A heated aluminium shelf hangs between two sheet walls. This part closes one end of its fluid passage and carries that corner. Distances run outward from the shelf's end face.

- Port: M10 x 1, tapped 20 deep, with a counterbore 11 across and 3 deep. The end face is 14 mm high.
- Seal: O-ring 8.1 x 1.6, inside the counterbore.
- Wall: from 1.5 to 3.0 mm, with a 14 mm hole. The shelf must be free to move 0.5 mm in it any way, and to grow 0.7 mm endways.
- A sponge washer, 19 x 13 x 3, closes the hole from outside, squeezed to 2 mm.
- Room beyond the wall: 40 mm.
- Turned by a 3/4 inch spanner (19.05 mm), 4 N·m.
- 68 N downward; water-glycol at 1.5 bar and 110 °C.
- 4,000 a year.

The part has to seal and carry, yet not clamp the shelf to the wall. So it tightens against the shelf alone: a 13 mm collar, 5 mm long, runs home on the shelf's end face and passes through the 14 mm hole with 0.5 mm all round. The hexagon behind it then stands 2 mm off the wall, which sets the sponge washer's squeeze.

It is turned from 19.05 mm hexagon bar in 303, so the spanner flats need no milling. The head is 8 mm long.

The stem is 18 mm long, 2 mm short of the tapped depth. Beside the collar a relief, 2.5 mm wide and 8.4 across, ends the thread and also houses the O-ring. The ring has (11 − 8.4) / 2 = 1.3 mm of space for its 1.6 mm section, a squeeze of 19 %.

Tightening loads the relief, the weakest section, to about 4 / (0.2 x 0.010 x 55) = 36 MPa; 68 N at a 3 mm lever adds 4.

The model, in CadQuery:

```python
"""Blind fitting. z runs outward from the hexagon's inner face; the shelf's end face lies at z = -5."""

import math

import cadquery as cq

COLLAR_D = 13
COLLAR_L = 5
PORT = (10, 1)
FITTING_AF = 19.05
BLIND_HEX = 8
FITTING_IN = 18
RELIEF = 2.5


def hexagon(af, z, height):
    """A spanner hexagon."""
    return (
        cq.Workplane("XY", origin=(0, 0, z))
        .polygon(6, af / math.cos(math.pi / 6))
        .extrude(height)
    )


def thread_end(thread, length, z):
    """A male thread, down from its shoulder at z by the relief to the chamfered tip."""
    r, root = thread[0] / 2, thread[0] / 2 - 0.8 * thread[1]
    relief = cq.Workplane("XY", origin=(0, 0, z)).circle(root).extrude(-RELIEF)
    return (
        cq.Workplane("XY", origin=(0, 0, z - length))
        .circle(r)
        .extrude(length - RELIEF)
        .faces("<Z")
        .chamfer(r - root)
        .union(relief)
    )


head = BLIND_HEX

collar = cq.Workplane("XY").circle(COLLAR_D / 2).extrude(-COLLAR_L)

result = (
    hexagon(FITTING_AF, 0, head)
    .union(collar)
    .union(thread_end(PORT, FITTING_IN, -COLLAR_L))
)
```
